An engine drives an axial piston pump through this shaft, which turns the pump's cylinder barrel. Positions run from the mounting face, positive into the pump.

- Drive coupling: 13 teeth, 16/32 pitch, 30°; shaft ends at -41 mm
- Lip seal for a 30 mm shaft: 1.75 to 8.75, fitted from the drive end
- Front taper roller cone: bore 30, from 12 to 29, 1 mm corner radius, pressed on, thrust face at 29
- Barrel: 17-tooth 16/32 spline from 57 to 79, 25.4 mm inside its teeth, slid on from the rear
- Rear cone: bore 20, from 138.75 to 152.75, behind a 1.5 mm shim; both come off by hand
- Fitting: from the rear, through the tilted swashplate (36.9 mm clear) and the front cone
- Load: 179 Nm, 226 Nm at peak, with 11 kN across the shaft at 68
- 2,600 rpm, in mineral oil at 80 °C
- The works hobs splines at 16/32 only
- 8,000 a year

The shaft is a row of steps, in the order that its neighbours slide on. I turn it from 16MnCr5 bar between centres, hob both splines and carburise it, for hard flanks and a hard seal track over a tough core. The seats and track are then ground.

The hob needs run-out, so the neck behind the drive spline is 18.2 mm, just under the 18.5 mm root. It is the weakest section in torsion: 16 x 226 Nm / (π x 18.2³) = 191 MPa. Bending peaks in the barrel spline, where 11 kN between the bearings gives about 300 Nm, or 200 MPa on the 24.75 mm root.

The seal's track is 29.9 mm, so the front cone passes without scoring it and grips only on its 30.015 mm seat. A 36 mm collar takes the cone's thrust and still clears the swashplate's hole. Behind the barrel spline the shaft drops to 24.5 mm, which lets the barrel on. The rear seat, at 19.99 mm, is a sliding fit.

The model, in FreeCAD:

```python
"""Shaft."""

import math

import FreeCAD as App
import Part
from FreeCAD import Vector


def sin(degrees):
    return math.sin(math.radians(degrees))


def cos(degrees):
    return math.cos(math.radians(degrees))


def tan(degrees):
    return math.tan(math.radians(degrees))


DRILL_POINT = 0.3  # height of a 118 degree point, in diameters
FRONT_BEARING_BORE, FRONT_BEARING_WIDTH = 30, 17  # ISO 355 32006
REAR_BEARING_WIDTH = 15.25  # ISO 355 30204
SHIM_T = 1.5
SPLINE_MODULE, SPLINE_ANGLE = 25.4 / 16, 30
SPLINE_ALLOWANCE = 0.06
DRIVE_SPLINE = (13, 18.5, 22.2)  # teeth, root, tip
BARREL_SPLINE = (17, 24.75, 28.4)
SHAFT_NOSE, DRIVE_SPLINE_END, NECK_X, NECK_D, NECK_R, SEAL_LEAD = -41, -20, (-16.2, -8.5), 18.2, 6, (-3, 0.3)
COLLAR_D, COLLAR_T, COLLAR_FILLET, SHAFT_D = 36, 4, 0.8, 24.5
CENTRE_D, CENTRE_PILOT, CENTRE_DEPTH = 6.7, 3.2, 7  # DIN 332 A
FRONT_CUP_X = 12
TRACK_D, TRACK_END = 29.9, 10  # the seal's track lies under the front cone's bore, which so passes without scoring it
REAR_SEAT_D = 19.99  # g6: the rear cone comes off by hand, to change the shim or draw the barrel
COLLAR_X = FRONT_CUP_X + FRONT_BEARING_WIDTH
CROWN_X = 68  # where the plane of the pistons' balls meets the axis at full stroke
SEAT_FIT = 0.015
BARREL_X = 75
BARREL_L = 65
HUB_SPLINE_L = 22
PLATE_X = BARREL_X + BARREL_L
PLATE_T = 5
BARREL_SPLINE_X = (CROWN_X - HUB_SPLINE_L / 2 - 3, CROWN_X + HUB_SPLINE_L / 2 + 4)
SPIGOT_X = PLATE_X + PLATE_T
REAR_CUP_X = SPIGOT_X + 9
SHIM_X = REAR_CUP_X - REAR_BEARING_WIDTH - SHIM_T
SHAFT_END = REAR_CUP_X - 0.5


def half_section(outline):
    """The face inside corners (r, z) in the XZ plane; an arc leads to a corner (r, z, radius)."""
    edges = []
    for a, b in zip(outline, outline[1:] + outline[:1]):
        start, end = Vector(a[0], 0, a[1]), Vector(b[0], 0, b[1])
        if len(b) > 2:
            chord = end - start
            sagitta = b[2] - math.sqrt(b[2] ** 2 - (chord.Length / 2) ** 2)
            middle = (start + end) * 0.5 + Vector(-chord.z, 0, chord.x) * (sagitta / chord.Length)
            edges.append(Part.Arc(start, middle, end).toShape())
        else:
            edges.append(Part.makeLine(start, end))
    return Part.Face(Part.Wire(edges))


def half_tooth(teeth, r):
    """Half the angle that an involute tooth takes up at a radius."""
    pressure = math.degrees(math.acos(SPLINE_MODULE * teeth / 2 * cos(SPLINE_ANGLE) / r))
    return 90 / teeth + math.degrees(tan(SPLINE_ANGLE) - tan(pressure)) - SPLINE_ANGLE + pressure


def spline_outline(teeth, root, tip, thicker):
    """Three corners to each flank: root, middle and tip."""
    play = math.degrees(thicker / SPLINE_MODULE / teeth)
    flank = [(r, half_tooth(teeth, r) + play) for r in (root / 2, (root + tip) / 4, tip / 2)]
    tooth = [(r, -a) for r, a in flank] + flank[::-1]
    middles = [360 * (k + 0.5) / teeth for k in range(teeth)]
    return [Vector(r * cos(middle + a), r * sin(middle + a), 0) for middle in middles for r, a in tooth]


def arc_about_axis(a, b, r):
    return Part.Arc(a, (a + b).normalize() * r, b).toShape()


def spline_face(teeth, root, tip, thicker):
    points = spline_outline(teeth, root, tip, thicker)
    edges = []
    for k in range(0, len(points), 6):
        edges.append(Part.Arc(*points[k:k + 3]).toShape())
        edges.append(arc_about_axis(points[k + 2], points[k + 3], tip / 2))
        edges.append(Part.Arc(*points[k + 3:k + 6]).toShape())
        edges.append(arc_about_axis(points[k + 5], points[(k + 6) % len(points)], root / 2))
    return Part.Face(Part.Wire(edges))


def centre_hole(z, way):
    cone = (CENTRE_D - CENTRE_PILOT) / 2 / tan(30)
    return [(0, z + way * (CENTRE_DEPTH + DRILL_POINT * CENTRE_PILOT)), (CENTRE_PILOT / 2, z + way * CENTRE_DEPTH),
            (CENTRE_PILOT / 2, z + way * cone), (CENTRE_D / 2, z)]


def shaft_outline():
    """From the drive end to the rear end."""
    track, front, rear = [d / 2 for d in (TRACK_D, FRONT_BEARING_BORE + SEAT_FIT, REAR_SEAT_D)]
    r, drive, splined, (x0, x1) = SHAFT_D / 2, DRIVE_SPLINE[2] / 2, BARREL_SPLINE[2] / 2, BARREL_SPLINE_X
    return [(drive - 1.5, SHAFT_NOSE), (drive, SHAFT_NOSE + 1.5), (drive, DRIVE_SPLINE_END), (NECK_D / 2, NECK_X[0]), (NECK_D / 2, NECK_X[1]),
            (track - 1.3, SEAL_LEAD[0], NECK_R), (track, SEAL_LEAD[1]), (track, TRACK_END), (front, TRACK_END + 1), (front, COLLAR_X - COLLAR_FILLET),
            (front + COLLAR_FILLET, COLLAR_X, COLLAR_FILLET), (COLLAR_D / 2, COLLAR_X), (COLLAR_D / 2, COLLAR_X + COLLAR_T),
            (r, COLLAR_X + 2 * COLLAR_T), (r, x0 - 4), (splined, x0), (splined, x1 - 2), (r, x1), (r, SHIM_X), (rear, SHIM_X),
            (rear, SHAFT_END - 1), (rear - 1, SHAFT_END)]


SHAFT_SPLINES = [(DRIVE_SPLINE, SHAFT_NOSE, NECK_X[0]), (BARREL_SPLINE, BARREL_SPLINE_X[0] - 4, BARREL_SPLINE_X[1])]

section = half_section([*centre_hole(SHAFT_NOSE, 1), *shaft_outline(), *reversed(centre_hole(SHAFT_END, -1))])
shaft = section.revolve(Vector(0, 0, 0), Vector(0, 0, 1), 360)
for (teeth, root, tip), start, end in SHAFT_SPLINES:
    teeth_prism = spline_face(teeth, root, tip + 0.4, -SPLINE_ALLOWANCE).extrude(Vector(0, 0, end - start))
    teeth_prism.translate(Vector(0, 0, start))
    gaps = Part.makeCylinder(tip / 2 + 1, end - start, Vector(0, 0, start)).cut(teeth_prism)
    shaft = shaft.cut(gaps)

result = shaft
Part.show(result)
```
